A drone's outrunner motor has to be fixed on two clamps that grip a round arm. Design what lies between. The datum is the rotor's axis, with x along the arm.

- Motor foot above: four M4 threads on a 32 mm circle, at 45 degrees to the arm. A shaft screw with a 10 mm washer turns under the foot's middle and reaches 4 mm down.
- Clamps below: flat tops 46 mm wide and 10 mm long, centred at x = ±36, with M3 screws at y = ±18.5. The arm between them is 30 mm across, and its top lies 4 mm below theirs.
- The motor's leads, a bundle 6.6 mm across, rise past the side at y = 27 or -27.
- Loads: 95 N of thrust upward and 2.5 N m of torque.
- Open to weather and chemical drift. 360 a year.

All the interfaces lie in two parallel faces, so a flat plate does. It is laser-cut from 3 mm 6061-T6 and anodised against the chemicals.

It measures 84 × 46 mm: just past the clamps' outer faces, and narrow enough that the leads rise clear of its edge. A 14 mm hole in the middle leaves 2 mm round the turning washer, and the shaft screw, which passes through it, ends 3 mm above the arm. Four 4.5 mm holes take the motor's screws and four 3.4 mm holes the clamps'.

The middle hole is the weakest place. Half the thrust, 47.5 N, acts 24.7 mm inside each clamp's screws, which makes 1.17 N m. On the 32 mm of width that is left, 48 mm³, that is 24 MPa. The corners are rounded 2 mm. There are no bends and no threads, so one cut makes the whole shape.

The part in CadQuery (millimetres):

```python
"""Motor plate."""

import math
import cadquery as cq

CLEAR = {3: 3.4, 4: 4.5}  # clearance holes


def polar(r, angle):
    return r * math.cos(math.radians(angle)), r * math.sin(math.radians(angle))


def corners(x, y):
    return [(x, y), (-x, y), (-x, -y), (x, -y)]


SADDLE_X = 36
SADDLE_W = 46
SADDLE_SCREW_Y = 18.5
MOUNT_L, MOUNT_T, MOUNT_HOLE = 84, 3, 14
MOTOR_HOLES = [polar(16, 45 + 90 * k) for k in range(4)]  # four M4 on a 32 circle

plate = (
    cq.Workplane("XY")
    .rect(MOUNT_L, SADDLE_W)
    .extrude(MOUNT_T)
    .edges("|Z")
    .fillet(2)
)
plate = (
    plate.faces(">Z")
    .workplane(origin=(0, 0, MOUNT_T))
    .hole(MOUNT_HOLE)
    .pushPoints(MOTOR_HOLES)
    .hole(CLEAR[4])
    .pushPoints(corners(SADDLE_X, SADDLE_SCREW_Y))
    .hole(CLEAR[3])
)

result = plate
```
